Centre body of a 58 mm double-row omni wheel for a small indoor robot. Datum: the axle and the wheel's middle plane.

- Ten rollers, 13 mm across and 20 long, turn on loose 2 x 24 mm pins. The pins lie tangent to the rim, 22.5 mm from the axle, five in each plane at ±6.75 mm. One row is turned 36° to the other.
- A cover closes each row at its plane. Midway between rollers it has 2.3 mm locating holes, 3 deep, at radius 15.6.
- The covers' M2 screws, at radius 23.3, reach 4.8 mm past the plane into lock nuts 4 mm across flats and 2.2 high. The nuts must stay in when the screws are out.
- The drive shank is 9.9 mm in diameter, 7.9 over two flats and 13.5 long. It must fit without play.
- Loads: 0.35 N m, and 97 N on one roller.
- Nothing rigid beyond radius 28.5.
- 3,000 a year.

With this many bays, pockets and grooves, and 3,000 a year, moulding in glass-filled nylon is the sensible way. The rows are offset, so behind every arm lies a bay of the other row. Each mould half reaches through it to form the arm's back and its nut pocket, and no slides are needed.

The hub carries the inner half of each arm, with half-round grooves for the pins. Bays 20.5 mm wide give a roller 0.5 mm of end play, and the 15.4 mm core radius clears it by 0.6. The arms stop at 28.2 mm, off the floor.

Pegs of 2 mm locate the covers. The nut pockets start 2.2 mm under the plane, and a crush rib on each flat keeps the nut in.

Six more ribs in the bore are 0.2 mm tight on the shank. At full torque two of them, 4.4 mm apart, take 80 N each. Cells round the bore keep the walls even.

The model, in FreeCAD:

```python
"""Wheel hub. The wheel's centre body: the inner halves of both rows' arms, offset by half a step."""

import math
import FreeCAD as App
import Part
from FreeCAD import Vector

WHEEL_R = 29
ROLLERS, ROW = 5, 6.75  # rollers in a row, middle plane to a row
ROLLER_D = 13
ROLLER_AT = WHEEL_R - ROLLER_D / 2
PIN_D, PIN_L, GROOVE_PLAY = 2, 24, (0.2, 0.4)  # across and along
ARM_R, ARM_T = 28.2, 5  # rim, which stays off the floor beside a loaded roller; half thickness
BAY_W, BAY_FLOOR, BAY_CORNER, HUB_R = 20.5, 14.4, 4.2, 15.4  # a roller's bay and the hub under it
ROOT_R = (16.5, 18)  # gusset under an arm
DRAFT, BORE_DRAFT = 1, 0.5
ARM_SCREW_R = 23.3
ARM_SCREW_HOLE = 2.4
NUT_AF, NUT_POCKET, NUT_SEAT = 4, 4.15, 2.2  # M2 lock nut, its pocket, and the pocket's floor under the row's plane
CRUSH, CRUSH_R, CRUSH_RAMP = 0.2, 0.5, 0.8  # crush ribs: how tight across a pair, radius, lead-in
NUT_GRIP, SHANK_GRIP, RIB_PITCH = 1.4, 9, 4.4  # ribs' length in a pocket and in the bore; two on each flat of the bore
PEG_R = 15.6
PEG_D = 2
PEG_H = 2
WALL, WEB, RIB, CELL_R = 2, 2, 1.4, 0.6
HUB_BORE, HUB_FLATS, LEAD_IN = 10, 8, 0.4
STEP = 360 / ROLLERS
EDGE = 0.3
SHANK_D = 9.9
SHANK_FLATS = 7.9
LEAN = math.tan(math.radians(DRAFT))
O, X, Z = Vector(0, 0, 0), Vector(1, 0, 0), Vector(0, 0, 1)


def polar(radius, angle, z=0):
    return Vector(radius * math.cos(math.radians(angle)), radius * math.sin(math.radians(angle)), z)


def line(a, b):
    return Part.LineSegment(a, b).toShape()


def arc(a, b, c):
    return Part.Arc(a, b, c).toShape()


def around(shape, start=0):
    """A copy of the shape for each roller of a row."""
    return [shape.rotated(O, Z, start + STEP * i) for i in range(ROLLERS)]


def turned(*outline):
    """The solid of revolution about z of an outline of (r, z) points."""
    points = [Vector(r, 0, z) for r, z in outline]
    return Part.Face(Part.makePolygon(points + points[:1])).revolve(O, Z, 360)


def bay_outline(grow, z):
    """A bay's outline, open to the outside of the wheel."""
    r = BAY_CORNER + grow
    x, y = BAY_FLOOR + BAY_CORNER, BAY_W / 2 - BAY_CORNER  # centre of a corner
    far = BAY_FLOOR + WHEEL_R
    s = r * math.sqrt(0.5)
    return Part.Wire([
        line(Vector(far, -y - r, z), Vector(far, y + r, z)),
        line(Vector(far, y + r, z), Vector(x, y + r, z)),
        arc(Vector(x, y + r, z), Vector(x - s, y + s, z), Vector(x - r, y, z)),
        line(Vector(x - r, y, z), Vector(x - r, -y, z)),
        arc(Vector(x - r, -y, z), Vector(x - s, -y - s, z), Vector(x, -y - r, z)),
        line(Vector(x, -y - r, z), Vector(far, -y - r, z)),
    ])


def roller_bays(height, hub_lean):
    """The five bays of a row, from its plane up to height: the arms stand between them, the first on +x."""
    bay = Part.makeLoft([bay_outline(0, 0), bay_outline(LEAN * height, height)], True, True)
    hub = Part.makeCone(HUB_R, HUB_R + hub_lean * height, height).rotated(O, Z, 180)  # seam away from the bay
    return around(bay.cut(hub), STEP / 2)


def pin_grooves():
    length = PIN_L + GROOVE_PLAY[1]
    groove = Part.makeCylinder((PIN_D + GROOVE_PLAY[0]) / 2, length, Vector(ROLLER_AT, -length / 2, 0), Vector(0, 1, 0))
    return around(groove, STEP / 2)


def cell_outline(inner, inset, z):
    """A cell between the ribs at 0 and STEP degrees, with round corners."""
    corner = WALL / 2
    r = corner - inset
    r_out, r_in = HUB_R - WALL - corner, inner + corner  # centres of the corners
    a_out = math.degrees(math.asin((RIB / 2 + corner) / r_out))
    a_in = math.degrees(math.asin((RIB / 2 + corner) / r_in))
    ends = []
    arcs = []
    for radius, angle, start, end in (
        (r_out, a_out, -90, a_out),
        (r_out, STEP - a_out, STEP - a_out, STEP + 90),
        (r_in, STEP - a_in, STEP + 90, STEP - a_in + 180),
        (r_in, a_in, a_in + 180, 270),
    ):
        centre = polar(radius, angle, z)
        a, b, c = [centre + polar(r, t) for t in (start, (start + end) / 2, end)]
        ends.append((a, c))
        arcs.append(arc(a, b, c))
    return Part.Wire([
        arcs[0],
        arc(ends[0][1], polar(r_out + r, STEP / 2, z), ends[1][0]),
        arcs[1],
        line(ends[1][1], ends[2][0]),
        arcs[2],
        arc(ends[2][1], polar(r_in - r, STEP / 2, z), ends[3][0]),
        arcs[3],
        line(ends[3][1], ends[0][0]),
    ])


def cored_cells(inner, depth):
    """Five cells between ribs, which keep the hub's walls even."""
    cell = Part.makeLoft([cell_outline(inner, 0, 0), cell_outline(inner, LEAN * depth, depth)], True, True)
    cell = cell.makeFillet(CELL_R, [e for e in cell.Edges if e.BoundBox.ZMin > depth - 0.01])
    return around(cell)


def crush_rib(length, both=False):
    """A round rib along z, without draft, whose end ramps back into the wall. With both, it runs length each way."""
    end = [(CRUSH_R, length), (CRUSH_R / 3, length + CRUSH_RAMP), (0, length + CRUSH_RAMP)]
    start = [(r, -z) for r, z in reversed(end)] if both else [(0, 0), (CRUSH_R, 0)]
    return turned(*start, *end)


def nut_pocket():
    """From its floor up. A rib on each flat keeps the nut in while its screw is out."""
    outlines = []
    for z in (0, ARM_T):
        radius = (NUT_POCKET / 2 + LEAN * z) / math.cos(math.radians(30))
        corners = [polar(radius, 60 * i, z) for i in range(6)]
        outlines.append(Part.makePolygon(corners + corners[:1]))
    pocket = Part.makeLoft(outlines, True, True)
    rib = crush_rib(NUT_GRIP).translated(Vector((NUT_AF - CRUSH) / 2 + CRUSH_R, 0, 0))
    return pocket.cut([rib.rotated(O, Z, 30 + 60 * i) for i in range(6)])


def bore_outline(grow, z):
    r, y = HUB_BORE / 2 + grow, HUB_FLATS / 2 + grow
    x = math.sqrt(r**2 - y**2)
    return Part.Wire([
        arc(Vector(x, -y, z), Vector(r, 0, z), Vector(x, y, z)),
        line(Vector(x, y, z), Vector(-x, y, z)),
        arc(Vector(-x, y, z), Vector(-r, 0, z), Vector(-x, -y, z)),
        line(Vector(-x, -y, z), Vector(x, -y, z)),
    ])


def drive_bore():
    """Two ribs centre the coupling's shank, and two on each flat take the torque without backlash."""
    lean = math.tan(math.radians(BORE_DRAFT))
    neck = ROW - LEAD_IN
    bore = Part.makeLoft([
        bore_outline(lean * ROW + LEAD_IN, -ROW),
        bore_outline(lean * neck, -neck),
        bore_outline(0, 0),
        bore_outline(lean * neck, neck),
        bore_outline(lean * ROW + LEAD_IN, ROW),
    ], True, True)
    rib = crush_rib(SHANK_GRIP / 2, both=True)
    side = rib.translated(Vector((SHANK_D - CRUSH) / 2 + CRUSH_R, 0, 0))
    ribs = [side, side.rotated(O, Z, 180)]
    y = (SHANK_FLATS - CRUSH) / 2 + CRUSH_R
    for sx in (-1, 1):
        for sy in (-1, 1):
            ribs.append(rib.translated(Vector(sx * RIB_PITCH / 2, sy * y, 0)))
    return bore.cut(ribs)


def down(shapes):
    """From the row's plane down into the row."""
    return [s.rotated(Vector(0, 0, ROW / 2), X, 180) for s in shapes]


outline = [(ARM_R, ROW), (0, ROW), (0, 0), (ROOT_R[0], 0), (ROOT_R[1], ROW - ARM_T), (ARM_R - ARM_T, ROW - ARM_T)]
points = [Vector(r, 0, z) for r, z in outline]
s = ARM_T * math.sqrt(0.5)
rim = arc(points[-1], Vector(ARM_R - ARM_T + s, 0, ROW - s), points[0])
row = Part.Face(Part.Wire(Part.makePolygon(points).Edges + [rim])).revolve(O, Z, 360)
row = row.rotated(O, Z, STEP / 2)  # its seam falls in a bay

row = row.cut(down(roller_bays(ROW, LEAN)))
row = row.cut(down(cored_cells(HUB_BORE / 2 + WALL, ROW - WEB / 2)))
row = row.cut(down(pin_grooves()))
row = row.cut(down(around(nut_pocket().translated(Vector(ARM_SCREW_R, 0, NUT_SEAT)))))
row = row.cut(around(Part.makeCylinder(ARM_SCREW_HOLE / 2, ROW, Vector(ARM_SCREW_R, 0, 0))))
peg = turned((0, 0), (PEG_D / 2, 0), (PEG_D / 2, PEG_H - EDGE), (PEG_D / 2 - EDGE, PEG_H), (0, PEG_H))
row = row.fuse(around(peg.translated(Vector(PEG_R, 0, ROW))))

inner_row = row.rotated(O, X, 180).rotated(O, Z, STEP / 2)
result = row.fuse(inner_row).removeSplitter().cut(drive_bore())
Part.show(result)
```
